Two motor cables enter a robot's base through an opening, and a plate has to close it and hold their glands. Datum: the middle of the opening.

The base has a flat pad with its own gasket and four M4 threads at (±22, ±26) mm. The opening is 30 x 44 mm, the long way along y. Each cable has a brass gland with an M16 x 1.5 thread, 6 mm long, and an 18 mm hexagon that seals on the plate's outer face with an O-ring. A fitter tightens the glands with an open spanner, and the screws must not stand in its way.

Cables get tugged when the robot is serviced, and coolant splashes the outside. One plate goes with each motor, 5,000 a year.

The glands set the thickness: their thread is 6 mm long, so a 6 mm plate uses all of it and nothing sticks out behind. I die-cast it in A380 at 58 x 66 mm with 5 mm corners, which leaves about 7 mm from the screws' centres to the edge. The face toward the gasket is milled flat.

The two M16 x 1.5 holes sit at (-5.5, 12.5) and (5.5, -12.5) mm, inside the opening. Their centres are 27 mm apart, so there are about 6 mm between the hexagons' corners for the spanner's jaw, and as much to the nearest screw. The M4 screws are countersunk to 9.2 mm, so a spanner sweeps over them.

The gland holes are cast undersize and then drilled and tapped. The sides have 2° of draft, and the outer edge is rounded. Paint covers the outside against coolant.

The part in build123d (millimetres):

```python
"""Gland plate."""

from functools import cache
from build123d import *

DRAFT_IN = 2
STOCK = 0.5
EDGE_R = 1.2
GLAND_THREAD = 16
GLAND_CORE = 14.5
PLATE, PLATE_T, PLATE_CORNER = (58, 66), 6, 5
PLATE_HOLES, PLATE_HOLE, PLATE_SINK = (44, 52), 4.5, 9.2  # four countersunk M4 to the robot's base
PLATE_GLANDS = [(-5.5, 12.5), (5.5, -12.5)]  # signal, power
UP = (Align.CENTER, Align.CENTER, Align.MIN)
PLATE_PLACES = [(a * PLATE_HOLES[0] / 2, b * PLATE_HOLES[1] / 2) for a, b in ((1, 1), (-1, 1), (-1, -1), (1, -1))]


@cache
def plate_casting():
    """z = 0 is the glands' side, and the sealing face lies at the rear."""
    with BuildPart() as casting:
        with BuildSketch(Plane.XY.offset(PLATE_T + STOCK)):
            RectangleRounded(*PLATE, PLATE_CORNER)
        extrude(amount=-PLATE_T - STOCK, taper=DRAFT_IN)
        fillet(casting.faces().sort_by(Axis.Z)[0].edges(), EDGE_R)
        with Locations(*PLATE_GLANDS):
            Cone(GLAND_CORE / 2 - STOCK, GLAND_CORE / 2 - STOCK - 0.3, PLATE_T + STOCK, align=UP, mode=Mode.SUBTRACT)
    return casting.part


with BuildPart() as plate:
    add(plate_casting())
    split(bisect_by=Plane.XY.offset(PLATE_T), keep=Keep.BOTTOM)
    with Locations(*PLATE_GLANDS):
        Hole(GLAND_THREAD / 2)
    with Locations(*[Location((*p, 0), (180, 0, 0)) for p in PLATE_PLACES]):
        CounterSinkHole(PLATE_HOLE / 2, PLATE_SINK / 2, counter_sink_angle=90)

result = plate.part
```
